At each end of a rail carriage, a cap turns four streams of 4 mm balls back into the steel body.

Datum: x from the rail's centre, z from the carriage's underside, y outward from the steel; mm.
- Ball tracks: x ±10, z 5.9 and 12.5; returns: x ±17.53, z 3.88 and 14.52.
- Inner guides: half-round, radius 3.9, 6 wide, on webs 4.7 wide, 1.8 deep; 1.58 mm pins at x ±15.1, z 9.2, to y 3.8. Grooves in their steel side take grease in from above at x ±13.77 and lead it to both turns.
- Steel: seats 4.5 across, 1.5 deep, round M2.5 threads at x ±18.5, z 9.2.
- Rail: 20 wide, waist 14.6, top z 12.9, grooved for the balls.
- Retainer tongues, to y 2: x ±5, z 14.2–15.4; x ±(9.45–10.4), z 0.9–3.
- Bottom seals: ribs x ±(8.2–9.45), z 1.2–2.5, to be held up.
- Grease: M6 × 0.75 nipple at x 0, z 19.4, feeding all turns; other entries optional.
- Outer face: covered by an end seal; a plug or blanking screw shuts the M6 port while it has no nipple.
- Table above z 25.4.
- 400,000 a year.

Four curved ball channels in one piece call for moulding, and acetal slides well against steel balls. The turns open toward the steel, so the mould draws along the rail with 0.6° of draft; three slides form the side and top recesses.

The channels are 4.5 mm wide and flare to 4.9 mm at the return bores. Hollow bosses, 4.3 mm at the root, locate the cap to 0.1 mm a side, which the flare covers. Scoops reach into the rail's grooves without touching and help to lift the balls out. Their tips are set back 3.2 and 4 mm from the steel, which keeps them blunt.

Grease runs from the tapped port in grooves 1.2 × 0.8 mm, closed by the steel. Blind side ports and a top O-ring seat can be pierced through 0.8 mm skins for other entries. Pockets from the outer face even out the walls. A 0.3 mm barb below each bottom seal's rib holds it up.

The model, in FreeCAD:

```python
"""End cap. Here y is up from the carriage's underside and z outward from the steel: the brief's z and y."""

from math import cos, degrees, radians, sin, tan
import FreeCAD as App
import Part
from FreeCAD import Vector

RAIL_W, RAIL_H, RAIL_WAIST, RAIL_GAP = 20, 17.5, 14.6, 4.6
RAIL_TOP = RAIL_H - RAIL_GAP
RAIL_FLARE_Z = 1.6  # the waist widens to the foot from here
RAIL_PLAY = 0.3  # between the rail and the plastic pieces
BALL_D, RACE_D, BORE_D = 4, 4.16, 4.5
PRELOAD = 0.006  # each body is measured, and filled with the ball gauge that is nearest to this tight on the rail: 5 to 7% of the rating
ROW_X, ROW_DZ, MID_Z, CONTACT_ANGLE = 10, 3.3, 9.2, 45
TURN_R, TURN_SLOPE = 3.9, 15
TURN_X = ROW_X + TURN_R * cos(radians(TURN_SLOPE))
LOOPS = [(side, level) for side in (1, -1) for level in (1, -1)]
BODY_TOP = 30 - RAIL_GAP
CHANNEL_X = 10.4
ROOF_Z = 15.5
SCREW_X = 18.5
SCREW_HOLE_D = 2.7
SPIGOT_D = 4.5
SPIGOT_L = 1.2
LEAD_IN = 0.3  # at the mouths of raceways and return bores, and on pins, tongues and ribs
TAB_Z = 0.9
PIN_D = 1.5
CAP_W, CAP_H, CAP_L, CAP_CHAMFER, DRAFT = 42.6, 24.3, 10.2, 0.7, 0.6
PAD_W, PAD_H = 11, 0.5
TOP_PORT_D, TOP_PORT_Y, TOP_PORT_DEPTH = 7.2, 5.3, 0.7  # takes a 4 x 1.5 O-ring
MARK_W, MARK_L, MARK_DEPTH = 1, 2.4, 0.3
SIDE_PORT_D, SIDE_PORT_Y, SIDE_PORT_Z, SIDE_PORT_DEPTH = 4.8, 6, 18.3, 3
PANEL_W, PANEL_H, PANEL_Y, PANEL_Z, PANEL_DEPTH = 3.6, 11, 4.9, 7.6, 0.5
PORT_D = 6
PORT_Z = BODY_TOP - 6
DUCT_W = 1.2
DUCT_DEPTH = 0.8
SCOOP_STEPS = [(RAIL_WAIST / 2, 3.2), (9.2, 4)]  # from each x outward, the scoops begin this far from the body, where they are 0.3 thick
FLARE, FLARE_L = 0.2, 1.2  # the turns' mouths are wider than the return bores
CORINGS = [  # pockets under the seal that keep the walls even: x, z, width, height, depth
    (10, 20, 10.2, 4.8, 7.6), (6.2, 17.5, 3, 5.2, 6.5), (10.2, 16.8, 9, 3.8, 2.8),  # in the bridge
    (14.5, 14.2, 5.4, 4.6, 2.8), (13.8, MID_Z, 3.8, 2.4, 4.4), (15, 4.2, 8.8, 5, 2.8)]  # in the leg
SKIN, CHAMBER_W, CHAMBER_H, PIERCE_D = 0.8, 1.4, 4.6, 1  # the spare ports' skin, and the ducts behind it
CHAMBER_X = CAP_W / 2 - SIDE_PORT_DEPTH - SKIN - CHAMBER_W / 2
PLAY, GATE_ROOM = 0.1, 0.5  # round the plastic pieces in their seats, and at their gates
SADDLE_W = 6
SADDLE_RIM_W = 5.5
WEB_W = 4.7
WEB_T = 1.8
PEG_X, PEG_L = 15.1, 2  # the guide's pin, pressed into the cap
TONGUE_L = 2
TONGUE_W = 0.95
NOTCH_H = 2.3
UPPER_TAB_W, UPPER_TAB_T = 10, 1.2
STRIP_Z = TAB_Z
STRIP_LIP_Z = 1.4
GROOVE_W = 1
GROOVE_Z = 2.5
BARB, BARB_Z = 0.3, 1.1  # the rib's heel snaps over this in both caps
REBATE_Z = 1.7  # the groove's other wall ends here in a chamfer, so that the rib can pass the barb
TONGUE_X = CHANNEL_X - TONGUE_W
GROOVE_X = TONGUE_X - GROOVE_W
PORT_SINK_D = 7  # the port's mouth clears the blanking screw's run-out
SET_OFF = Vector(cos(radians(CONTACT_ANGLE)), sin(radians(CONTACT_ANGLE)), 0) * ((RACE_D - BALL_D + PRELOAD) / 2)
ROWS, RAIL_GROOVES = ([(side * (ROW_X + k * SET_OFF.x), MID_Z + level * (ROW_DZ + k * SET_OFF.y)) for side, level in LOOPS] for k in (0, 1))
SCREWS = [(SCREW_X, MID_Z), (-SCREW_X, MID_Z)]
OUTWARD = Vector(0, 0, 1)


def block(x, y, w, h, depth):
    """A box centred on x and y, from the face toward the body outward."""
    return Part.makeBox(w, h, depth, Vector(x - w / 2, y - h / 2, 0))


def rectangle(x, y, w, h):
    """Corners of a rectangle centred on x and y, counterclockwise."""
    return [(x - w / 2, y - h / 2), (x + w / 2, y - h / 2), (x + w / 2, y + h / 2), (x - w / 2, y + h / 2)]


def both_sides(flank):
    """The closed outline whose right half is flank, from the bottom up."""
    return flank + [(-x, y) for x, y in reversed(flank)]


def drafted(outline, z, height, taper, radius=0):
    """Prism on a counterclockwise outline grown by radius, narrowing by taper; the corners that its walls go round are conical."""
    points = [Vector(x, y, 0) for x, y in outline]
    normals = [(b - a).cross(OUTWARD).normalize() for a, b in zip(points, points[1:] + points[:1])]
    levels = [(radius, z), (radius - height * tan(radians(taper)), z + height)]
    corners, faces = [], []
    for i, point in enumerate(points):
        before, after = normals[i - 1], normals[i]
        turn = before.cross(after).z
        is_round = turn * levels[1][0] > 0
        if is_round:
            shifts = [before, after]
        else:
            shifts = [(before + after) * (1 / (1 + before.dot(after)))] * 2
        corner = [[point + shift * grown + OUTWARD * level for shift in shifts] for grown, level in levels]
        corners.append(corner)
        if is_round:
            slant = Part.LineSegment(corner[0][0], corner[1][0]).toShape()
            axis = Vector(0, 0, 1 if turn > 0 else -1)
            faces.append(slant.revolve(point, axis, degrees(before.getAngle(after))))

    for i in range(len(points)):
        (_, a), (_, d) = corners[i - 1]
        (b, _), (c, _) = corners[i]
        faces.append(Part.Face(Part.makePolygon([a, b, c, d, a])))

    for k, (grown, level) in enumerate(levels):
        edges = []
        for i, point in enumerate(points):
            start, end = corners[i][k]
            edges.append(Part.LineSegment(corners[i - 1][k][1], start).toShape())
            if (end - start).Length > 1e-6:
                middle = point + (normals[i - 1] + normals[i]).normalize() * grown + OUTWARD * level
                edges.append(Part.Arc(start, middle, end).toShape())
        faces.append(Part.Face(Part.Wire(edges)))
    return Part.Solid(Part.Shell(faces))


def turn_plane(side, level):
    """The plane of one turn on an end face: loaded row at x = -TURN_R, return bore at x = TURN_R, y outward."""
    across = Vector(side * cos(radians(TURN_SLOPE)), level * sin(radians(TURN_SLOPE)), 0)
    origin = Vector(side * ROW_X, MID_Z + level * ROW_DZ, 0) + across * TURN_R
    return App.Placement(origin, App.Rotation(across, OUTWARD, across.cross(OUTWARD), "XYZ"))


def rail_section(play):
    """Right flank of the size 20 profile rail above its foot, grown by play, with notches in place of the round grooves."""
    waist, half = RAIL_WAIST / 2 + play, RAIL_W / 2 + play
    bevel = 0.9  # from the waist's width into each groove
    corner = play * tan(radians(22.5))
    neck = 2 * MID_Z - RAIL_TOP - corner
    lower, upper = neck + bevel, 2 * MID_Z - neck - bevel
    return [(waist, RAIL_FLARE_Z + corner), (waist, neck), (waist + bevel, lower), (half, lower),
            (half, upper), (waist + bevel, upper), (RAIL_WAIST / 2 + corner, RAIL_TOP + play)]


def saddle(play=0):
    """The half-round saddle that the balls turn about, grown by play."""
    half, edge, rim = SADDLE_W / 2 + play, SADDLE_RIM_W / 2 + play, TURN_R + play
    corners = [Vector(0, 0, -half), Vector(rim, 0, -edge), Vector(rim, 0, edge), Vector(0, 0, half)]
    section = Part.Face(Part.makePolygon(corners + corners[:1]))
    return section.revolve(Vector(0, 0, 0), Vector(0, 0, 1), 180)


def ball_turn():
    """The balls' way round one saddle, flared toward the return bore."""
    flare = Part.makeCone(BORE_D / 2 + FLARE, BORE_D / 2 - FLARE, FLARE_L, Vector(TURN_R, 0, 0), Vector(0, 1, 0))
    circle = Part.Circle(Vector(TURN_R, 0, 0), Vector(0, -1, 0), BORE_D / 2).toShape()
    way = Part.Face(Part.Wire([circle])).revolve(Vector(0, 0, 0), Vector(0, 0, 1), 180)
    return way.fuse(flare)


def cap_inner_pockets():
    """The rail's way through the cap, and all that is sunk into its face toward the body."""
    play = RAIL_PLAY + 0.05
    rail = rail_section(play)
    # rebates and grooves for the bottom seals
    mouth, wall = GROOVE_X - PLAY / 2, TONGUE_X + PLAY / 2
    barb = [(wall + BARB, BARB - BARB_Z), (wall - BARB, BARB_Z - BARB), (wall - BARB, BARB_Z), (wall, BARB_Z)]
    groove = [(wall, GROOVE_Z + PLAY), (mouth, GROOVE_Z + PLAY)]
    lead_in = [(mouth, REBATE_Z + LEAD_IN), (mouth - LEAD_IN, REBATE_Z)]
    rebate_end = (rail[0][0] + rail[0][1] - REBATE_Z, REBATE_Z)
    rail_way = drafted(both_sides(barb + groove + lead_in + [rebate_end] + rail), 0, CAP_L, DRAFT)
    ridge_r = RACE_D / 2 - play
    for x, y in RAIL_GROOVES:
        rail_way = rail_way.cut(Part.makeCone(ridge_r, ridge_r + CAP_L * tan(radians(DRAFT)), CAP_L, Vector(x, y, 0)))
    pockets = [rail_way]

    seat, way = saddle(PLAY / 2), ball_turn()
    for loop in LOOPS:
        place = turn_plane(*loop).toMatrix()
        pockets += [seat.transformed(place), way.transformed(place)]

    for x, depth in SCOOP_STEPS:  # blunts the scoops in the rail's grooves; beside them the turns' curved walls stay, and pick the balls up first
        for row_x, row_y in ROWS:
            left = x if row_x > 0 else -CAP_W / 2
            middle = Part.makeBox(CAP_W / 2 - x, 2 * ROW_DZ, depth, Vector(left, MID_Z - ROW_DZ, 0))
            pockets.append(Part.makeCylinder(BORE_D / 2 - 0.05, depth, Vector(row_x, row_y, 0)).common(middle))

    duct_h = CAP_H + PAD_H - TOP_PORT_DEPTH - MARK_DEPTH - SKIN - PORT_Z
    leg_duct_h = PORT_Z - MID_Z - ROW_DZ
    tongue_mid = TONGUE_X + TONGUE_W / 2
    lip_h = STRIP_LIP_Z - STRIP_Z
    for side in (1, -1):
        pockets += [
            # for the return guides' webs and pins
            block(side * TURN_X, MID_Z, WEB_W + PLAY, 2 * ROW_DZ, WEB_T + PLAY),
            Part.makeCylinder(PIN_D / 2, WEB_T + PEG_L + LEAD_IN, Vector(side * PEG_X, MID_Z, 0)),
            # for the retainers' tongues
            block(side * tongue_mid, STRIP_Z - PLAY + NOTCH_H / 2, TONGUE_W + 2 * PLAY, NOTCH_H, TONGUE_L + GATE_ROOM),
            # a pierced side port opens into these
            drafted(rectangle(side * CHAMBER_X, SIDE_PORT_Z - PIERCE_D / 2 + CHAMBER_H / 2, CHAMBER_W, CHAMBER_H),
                    0, SIDE_PORT_Y + 1, DRAFT),
            # grease duct to the leg
            block(side * TURN_X, PORT_Z - leg_duct_h / 2, DUCT_W, leg_duct_h, DUCT_DEPTH),
        ]
    return pockets + [
        # for the upper retainer's tongue
        block(0, ROOF_Z - PLAY - UPPER_TAB_T / 2, UPPER_TAB_W + 2 * PLAY, UPPER_TAB_T + 2 * PLAY, TONGUE_L + GATE_ROOM),
        # no barb beside the lower ones
        block(0, STRIP_Z - PLAY + lip_h / 2, 2 * TONGUE_X, lip_h, TONGUE_L + GATE_ROOM),
        # a pierced top port opens into this, above the plug
        drafted(rectangle(0, PORT_Z + duct_h / 2, DUCT_W, duct_h), 0, TOP_PORT_Y + PIERCE_D / 2, DRAFT),
        # grease duct between the ports
        block(0, PORT_Z, 2 * CHAMBER_X, DUCT_W, DUCT_DEPTH),
    ]


def cap_side_recesses():
    """Blind side port and sunk panel in each of the cap's sides."""
    port = Part.makeCone(SIDE_PORT_D / 2, SIDE_PORT_D / 2 - 0.1, SIDE_PORT_DEPTH,
                         Vector(CAP_W / 2, SIDE_PORT_Z, SIDE_PORT_Y), Vector(-1, 0, 0))
    panel = Part.makeBox(PANEL_DEPTH, PANEL_H, PANEL_W,
                         Vector(CAP_W / 2 - PANEL_DEPTH, PANEL_Z - PANEL_H / 2, PANEL_Y - PANEL_W / 2))
    recesses = [port, panel]
    return recesses + [recess.mirror(Vector(0, 0, 0), Vector(1, 0, 0)) for recess in recesses]


def cap_top_recess():
    """Seat of the top port's O-ring, with the groove that marks where to pierce it."""
    top = CAP_H + PAD_H
    seat = Part.makeCone(TOP_PORT_D / 2, TOP_PORT_D / 2 - 0.1, TOP_PORT_DEPTH,
                         Vector(0, top, TOP_PORT_Y), Vector(0, -1, 0))
    mark = Part.makeBox(MARK_W, MARK_DEPTH, MARK_L,
                        Vector(-MARK_W / 2, top - TOP_PORT_DEPTH - MARK_DEPTH, TOP_PORT_Y - MARK_L))
    return [seat, mark]


def cap_blank():
    """The end cap without its grease port."""
    half = CAP_W / 2
    outline = [(half - CAP_CHAMFER, 0), (half, CAP_CHAMFER), (half, CAP_H - CAP_CHAMFER), (half - CAP_CHAMFER, CAP_H),
               (PAD_W / 2, CAP_H), (PAD_W / 2 - PAD_H / tan(radians(30)), CAP_H + PAD_H)]
    cap = drafted(both_sides(outline), 0, CAP_L, DRAFT)
    for x, z in SCREWS:  # hollow spigots
        cap = cap.fuse(Part.makeCone(SPIGOT_D / 2 - PLAY, SPIGOT_D / 2 - 1.5 * PLAY, SPIGOT_L,
                                     Vector(x, z, 0), Vector(0, 0, -1)))
    for pocket in cap_inner_pockets() + cap_top_recess() + cap_side_recesses():
        cap = cap.cut(pocket)
    for x, z, w, h, depth in CORINGS:
        for side in (1, -1):
            cap = cap.cut(drafted(rectangle(side * x, z, w - 2, h - 2), CAP_L - depth, depth, -DRAFT, radius=1))
    for x, z in SCREWS:
        cap = cap.cut(Part.makeCone(SCREW_HOLE_D / 2, SCREW_HOLE_D / 2 + 0.12, CAP_L + SPIGOT_L,
                                    Vector(x, z, -SPIGOT_L), Vector(0, 0, 1)))
    return cap


port = Part.makeCylinder(PORT_D / 2, CAP_L + 1, Vector(0, PORT_Z, -1))
sink = Part.makeCone(PORT_SINK_D / 2, PORT_D / 2, (PORT_SINK_D - PORT_D) / 2, Vector(0, PORT_Z, CAP_L), Vector(0, 0, -1))
result = cap_blank().cut(port).cut(sink).removeSplitter()
Part.show(result)
```
